Closes the gear case of a floor robot's swinging wheel arm and forms the arm's outboard pivot. Two per robot, 120,000 a year.

Datum: z = 0 on the case's rim, z outboard, x from the pivot axis toward the wheel's axle.

Interfaces:
- Rim outline: arcs of radius 17, 14, 15.2 and 18 about x 0, 23.5, 39.1 and 58, joined by tangents, with rounds of radius 3.2 standing out about the screws at (46, ±16).
- Pilot holes for 2.2 mm screws at (13, ±12) and (46, ±16).
- Three steel gear pins, 2 mm, at x 10.5, 23.5 and 39.1, ending at z 1.9. The gears on them end at z −0.7.
- Pivot saddle, its lower half in the chassis and its upper half in the wheel's hood: bore 8.3, from z 5.0 to 7.8 in the chassis and to 7.0 in the hood.

Duty: the arm swings through 27°. With the robot's weight on one wheel and the arm's spring pulling, the pivot takes about 30 N across its axis. Grease inside, dust and hair outside.

A flat plate with a stub pivot is a simple moulding in ABS, parted at its inner face.

The plate is 2 mm thick and follows the rim. The pins end 1.9 above the rim, so each gets an outer boss that raises the cover to 3 mm locally. The 2.05 holes stay blind, which keeps the pins in and the grease behind a closed wall. Small inner bosses reach to 0.15 mm from the gears and limit their end play.

The pivot is 8 mm in the 8.3 saddle. It stands on a 10.4 shoulder that ends 0.3 short of the saddle's wall. A 4.4 bore leaves an even 1.8 wall, so it doesn't sink. At 30 N, 1.7 beyond the shoulder, its root sees about 1 MPa. A 1.6 rib runs from the pivot along the plate to x 46 and braces it.

CAD program (CadQuery, mm):

```python
"""Arm cover."""

import math
import cadquery as cq

WALL, THIN = 2.8, 2.0  # shells; small housings
DRAFT = 0.6
SMALL = {"boss": 5.2, "hole": 2.5}  # for thread-forming screws 2.2
PINION = (0.5, 14, 0.3)
FIRST = ((0.5, 28, -0.3), (0.5, 14, 0.3))
SECOND = ((0.5, 38, -0.3), (0.6, 12, 0.3))
THIRD = ((0.6, 40, -0.3), (0.7, 12, 0.3))
AXLE_GEAR = (0.7, 42, -0.3)
GEAR_Z = (2.7, 12.3)
GEAR_PIN = (2, 14)
PIN_FLOOR = 0.9
CASE_H = 13


def centres(*meshes):
    """Where the shafts of a straight gear train stand, from the motor on."""
    steps = [a[0] * (a[1] + b[1]) / 2 for a, b in meshes]
    return [sum(steps[:k]) for k in range(len(steps) + 1)]


WHEEL_MESHES = [(PINION, FIRST[0]), (FIRST[1], SECOND[0]), (SECOND[1], THIRD[0]), (THIRD[1], AXLE_GEAR)]
ARM_SHAFTS = centres(*WHEEL_MESHES)
ARM_X = 124
ARM_RADII = {0: 17, 2: 14, 3: 15.2, 4: 18}
ARM_SCREWS = [(13, 12), (13, -12), (46, 16), (46, -16)]
TRUNNION_D = 8
WELL_X = (104.5, 142)


def link(xa, ra, xb, rb):
    """Two circles on the x axis and their common tangents."""
    a = math.acos((ra - rb) / (xb - xa))
    c, s = math.cos(a), math.sin(a)
    return (
        cq.Workplane("XY")
        .moveTo(xa + ra * c, ra * s)
        .threePointArc((xa - ra, 0), (xa + ra * c, -ra * s))
        .lineTo(xb + rb * c, -rb * s)
        .threePointArc((xb + rb, 0), (xb + rb * c, rb * s))
        .close()
    )


def case_cover(shafts, radii, screws):
    pins = [(x, 0) for x in shafts[1:-1]]
    stations = [(shafts[k], r) for k, r in radii.items()]
    cover = cq.Workplane("XY").pushPoints(screws).circle((SMALL["boss"] + 1.2) / 2).extrude(THIN)
    for a, b in zip(stations, stations[1:]):
        cover = cover.union(link(*a, *b).extrude(THIN))
    pin_end = PIN_FLOOR + GEAR_PIN[1] + 0.1 - CASE_H
    return (
        cover
        .union(cq.Workplane("XY").pushPoints(pins).circle(4.6 / 2).extrude(GEAR_Z[1] + 0.15 - CASE_H))
        .union(cq.Workplane("XY", origin=(0, 0, THIN)).pushPoints(pins).circle(5 / 2).extrude(1))
        .cut(cq.Workplane("XY", origin=(0, 0, -0.6)).pushPoints(pins).circle((GEAR_PIN[0] + 0.05) / 2).extrude(pin_end + 0.6))
        .cut(cq.Workplane("XY").pushPoints(screws).circle(SMALL["hole"] / 2).extrude(THIN))
    )


shoulder = WELL_X[1] - ARM_X - CASE_H - 0.3
top = shoulder + WALL + 0.6
rib_x = (TRUNNION_D / 2, ARM_SCREWS[2][0])

trunnion_base = (
    cq.Workplane("XY", origin=(0, 0, THIN))
    .circle((TRUNNION_D + 2.4) / 2)
    .extrude(shoulder - THIN, taper=DRAFT)
)
trunnion = (
    cq.Workplane("XY", origin=(0, 0, shoulder))
    .circle(TRUNNION_D / 2)
    .extrude(top - shoulder, taper=DRAFT)
)
rib = (
    cq.Workplane("XY", origin=(0, 0, THIN))
    .center(sum(rib_x) / 2, 0)
    .rect(rib_x[1] - rib_x[0], 1.6)
    .extrude(shoulder - 0.3 - THIN)
)
bore = (
    cq.Workplane(cq.Plane(origin=(0, 0, top), xDir=(1, 0, 0), normal=(0, 0, -1)))
    .circle((TRUNNION_D - 3.6) / 2)
    .extrude(top - THIN, taper=DRAFT)
)

result = (
    case_cover(ARM_SHAFTS, ARM_RADII, ARM_SCREWS)
    .union(trunnion_base)
    .union(trunnion)
    .union(rib)
    .cut(bore)
)
```
